- Receives the belt that bends a robot's wrist, and turns the input shaft of an 80:1 reducer.
- Datum: outer face of the shaft's 26 mm flange. It has a 10 mm spigot 2.5 mm high and four M3 threads, 3.5 mm deep, on a 19 mm circle.
- Behind the flange, which is 3.5 mm thick, stands a 26 mm bearing housing. It widens to 42 mm at 9 mm behind the datum.
- Belt: HTD 5M, 9 mm wide, from 7.5 mm behind the datum to 1.5 mm ahead of it. The motor's pulley has 30 teeth and guides the belt's inner edge. The ratio is 1:1.
- The belt is in place first; this part is pushed into it from outside.
- A cover lies 4.3 mm ahead of the datum.
- 1.6 N m at most, 5,500 rpm; 100 a year.

The belt runs mostly behind the face that carries the pulley, so the pulley is a cup. A 27 mm recess, 8 mm deep, goes over flange and housing with 0.5 mm to spare all round. The belt's pull thus stays close to the bearing instead of hanging out in front of it.

The 1:1 ratio sets 30 teeth and 46.6 mm over the tips. Between grooves and recess 7.7 mm of metal remain. The web is 3 mm thick, centred by a 10 mm hole on the spigot. Its four M3 screws are countersunk, as the cover leaves only 1.3 mm in front.

The guiding flange is 50.6 mm across and on the outer edge. The inner side stays open, so the pulley slides into the waiting belt. It is turned from 7075-T6 for low inertia, drilled in a jig and grooved on the mill.

CAD program (FreeCAD, mm):

```python
"""J5 pulley. z = 0 is its open rim; the brief's datum, the shaft flange's outer face, is at z = 8, and +Z points ahead, to the cover."""

import math
import FreeCAD as App
import Part
from FreeCAD import Vector

X, Z = Vector(1, 0, 0), Vector(0, 0, 1)


def ring(shape, count):
    """Copies of a shape, evenly spaced about Z."""
    return [shape.rotated(Vector(), Z, 360 * k / count) for k in range(count)]


def passing(at, d, depth, sink):
    """A clearance hole to ISO 273, countersunk for ISO 10642."""
    r = d / 2
    tool = spin([(0, 0), (sink / 2, 0), (r, r - sink / 2), (r, -depth), (0, -depth)])
    return tool.translated(at)


BELT_PITCH = 5
J5_TEETH = 30
GROOVE_D = 3.3
GROOVE_DEEP = 2.1


def pulley_d(teeth):
    return round(teeth * BELT_PITCH / math.pi - 1.14, 1)


PULLEY_CIRCLE = 19


def spin(points):
    """Revolves corners (r, z) about Z."""
    corners = [Vector(r, 0, z) for r, z in points]
    return Part.Face(Part.makePolygon(corners + corners[:1])).revolve(Vector(), Z, 360)


def turned(teeth, edge=0.3):
    """The toothed rim, its flange and the stepped bore; edge is the lead-in chamfer."""
    r = pulley_d(teeth) / 2
    flange, recess, bore = r + 2, 27 / 2, 10 / 2
    outside = [(r - edge, 0), (r, edge), (r, 10), (flange - edge, 10),
               (flange, 10 + edge), (flange, 11 - edge), (flange - edge, 11)]
    inside = [(bore + edge, 11), (bore, 11 - edge), (bore, 8 + edge), (bore + edge, 8),
              (recess, 8), (recess, edge), (recess + edge, 0)]
    return spin(outside + inside)


def belt_grooves(teeth):
    """HTD 5M grooves, from the pulley's open face to its flange."""
    w = GROOVE_D / 2
    bottom = pulley_d(teeth) / 2 - GROOVE_DEEP
    middle, end = bottom + w, bottom + 8
    a, b = Vector(middle, w, 0), Vector(middle, -w, 0)
    c, d = Vector(end, -w, 0), Vector(end, w, 0)
    profile = Part.Wire([
        Part.Arc(a, Vector(bottom, 0, 0), b).toShape(),
        Part.LineSegment(b, c).toShape(),
        Part.LineSegment(c, d).toShape(),
        Part.LineSegment(d, a).toShape(),
    ])
    return ring(Part.Face(profile).extrude(Z * 10), teeth)


pulley = turned(J5_TEETH)
screw = passing(Vector(PULLEY_CIRCLE / 2, 0, 11), 3.4, 3, 6.8)
pulley = pulley.cut(ring(screw, 4))
pulley = pulley.cut(belt_grooves(J5_TEETH))

result = pulley.removeSplitter()
Part.show(result)
```
